The top end of an easel's lead screw turns in the open, behind a guide tube. A small guard is needed round it. The datum is the screw's upper end.

- Guide tube: flat back 63.5 mm wide, 52.1 mm in front of the screw's axis; the guard is carried from here
- Screw: 10 mm across for the top 13 mm, 16 mm below that
- A stop collar, 25.4 mm across, begins 33.5 mm down; the guard stays above it
- The guard moves up and down with the screw and must not touch or support it: at least 3 mm nominal clearance
- The screw is brought in from behind once the guard is in place
- Only chance knocks; indoors, 300 a year

Since the guard bears nothing, thin sheet will do, stiffened by its folds. It is a U of 1.9 mm mild steel, laser-cut, formed over a mandrel and welded to the tube by its end.

It reaches 60 mm back, past the screw's axis, with its legs pointing down. The legs are 26 mm apart, 5 mm clear of the 16 mm thread on each side. At 19 mm high overall, they stay above the collar.

A 17 mm slot in the top web surrounds the screw's 10 mm end with 3.5 mm of air. The slot is open at the rear, so the screw slides in from behind without the guard being sprung or removed.

The part in OpenSCAD (millimetres):

```openscad
// Steady. It stands clear of the lead screw.
//
// Its origin lies on the guide tube's back, 5 mm below the screw's upper end; y points down, and z to the rear.

$fn = 96;

INCH = 25.4;  // tube, bar and sheet come in inch sizes
THIN = 1.9;
PLATE = 6.35;
BEND_R = 2.4;
BEAM_D = 2.5 * INCH;
BEAM_FRONT = -22;
MAST_T = 5 / 8 * INCH;
MAST_FRONT = -3;
MAST_BACK = MAST_FRONT + MAST_T;
RIB_T = 4;
GUIDE_T = INCH;
GUIDE_FRONT = MAST_BACK + RIB_T;
GUIDE_BACK = GUIDE_FRONT + GUIDE_T;
BORE = 12;
BUSH_FLANGE = 24;
BUSH_T = 3;
GEAR_BACK = 30;
SHIM = [BORE, BUSH_FLANGE, 0.5];  // bore, outside, thickness
GEAR_SEAT = GEAR_BACK + SHIM[2] + BUSH_T;
CASE_FRONT = BEAM_FRONT + BEAM_D + PLATE;
HOUSING_FRONT = -32;
HOUSING_SPIGOT_L = 13;
HOUSING_L = CASE_FRONT + HOUSING_SPIGOT_L - HOUSING_FRONT;
SCREW_Y = HOUSING_FRONT + HOUSING_L + GEAR_SEAT;
STEADY_GAP = 26;
STEADY_H = 19;
STEADY_L = 60;
STEADY_SLOT = 17;
eps = 0.01;

module slot(start, end, width) {
    hull()
        for (y = [start + width / 2, end - width / 2])
            translate([0, y]) circle(d = width);
}

// A rectangle on y = 0 with its two lower corners rounded.
module round_based(width, height, r) {
    hull() {
        for (x = [r - width / 2, width / 2 - r])
            translate([x, r]) circle(r);
        translate([-width / 2, r]) square([width, height - r]);
    }
}

// Its back lies on y = 0, and its legs point to +y.
module folded_u(gap, height, length, t) {
    linear_extrude(length)
        difference() {
            round_based(gap + 2 * t, height, BEND_R + t);
            translate([0, t]) round_based(gap, 2 * height, BEND_R);
        }
}

module steady() {
    difference() {
        folded_u(STEADY_GAP, STEADY_H, STEADY_L, THIN);
        translate([0, THIN + eps, 0])
            rotate([90, 0, 0])
                linear_extrude(THIN + 2 * eps)
                    slot(SCREW_Y - GUIDE_BACK - STEADY_SLOT / 2, 2 * STEADY_L, STEADY_SLOT);
    }
}

steady();
```
